A pinion has to slip on a bought gearmotor's shaft at 2.5 to 2.8 N m. Design the hub that joins them. 40 a year.

Zero is the upper friction face; the shaft points down. From the top the shaft is plain, just under 12 mm, down to +4. Then comes a serrated 1:3 cone from 12 to 9 mm, ending at -5, and below it an M8 thread. The motor's bracket is at +16.

Below zero come, in order: a fibre washer 16.2 x 24 x 1 mm, the pinion's web (5 mm, bore 16 H7), a second washer, and a 2 mm pressure plate that must turn with the hub; its hole has flats 13.2 mm apart. A disc spring and locknut press the stack up with 440 N. The nut may not be fully tightened, so the cone cannot be trusted to carry torque.

Since the nut only sets the spring, the cone centres the hub and something else must carry the torque. I run the hub 6 mm up over the plain shaft and put a standard 3 x 24 mm dowel across both as a pin, 6.5 mm above the friction face. At 2.8 N m each end of the pin shears with 2,800 / 12 = 233 N, or 33 MPa.

The flange is 24 mm across, to match the washers and the pin's length. Below it a journal of 15.95 mm lets the pinion turn with little play. The journal is 8.5 mm long and the stack 9, so the spring always presses the plate and never the hub's end. Two flats, 13 mm apart over the last 2 mm, turn the plate and keep slip away from spring and nut.

The hub is turned from free-cutting steel, then milled for the flats. The cross hole is reamed together with the shaft.

The model, in OpenSCAD:

```openscad
// Clutch hub. It sits on the motor's cone and is pinned to the shaft; origin in the face of its flange.

$fn = 96;

LEAD_IN = 0.4;
SEAT_D = 16;
LINING_D = 24;
FLANGE_T = 4;
JOURNAL_D = SEAT_D - 0.05;
JOURNAL_L = 8.5;
JOURNAL_FLATS = 13;
FLATS_L = 2;
CONE_D = 12;
CONE_END_D = 9;
CONE_L = 9;
// the flange runs on over the plain shaft, and an ISO 2338 pin through both carries the torque
SLEEVE_L = 6;
CROSS_PIN_D = 3;
CROSS_PIN_Z = 6.5;

eps = 0.01;

r = JOURNAL_D / 2;
flange = LINING_D / 2;
top = FLANGE_T + SLEEVE_L;

module body() {
    rotate_extrude()
        polygon([
            [CONE_END_D / 2, -JOURNAL_L],
            [r - LEAD_IN, -JOURNAL_L],
            [r, LEAD_IN - JOURNAL_L],
            [r, 0],
            [flange, 0],
            [flange, top],
            [CONE_D / 2 + LEAD_IN, top],
            [CONE_D / 2, top - LEAD_IN],
            [CONE_D / 2, FLANGE_T],
            [CONE_END_D / 2, FLANGE_T - CONE_L]
        ]);
}

module journal_flats() {
    for (s = [-1, 1])
        translate([s * (JOURNAL_FLATS + r) / 2, 0, -JOURNAL_L + (FLATS_L - eps) / 2])
            cube([r, JOURNAL_D, FLATS_L + eps], center = true);
}

module cross_pin_hole() {
    translate([0, 0, CROSS_PIN_Z])
        rotate([0, 90, 0])
            cylinder(d = CROSS_PIN_D, h = LINING_D + 2 * eps, center = true);
}

difference() {
    body();
    journal_flats();
    cross_pin_hole();
}
```
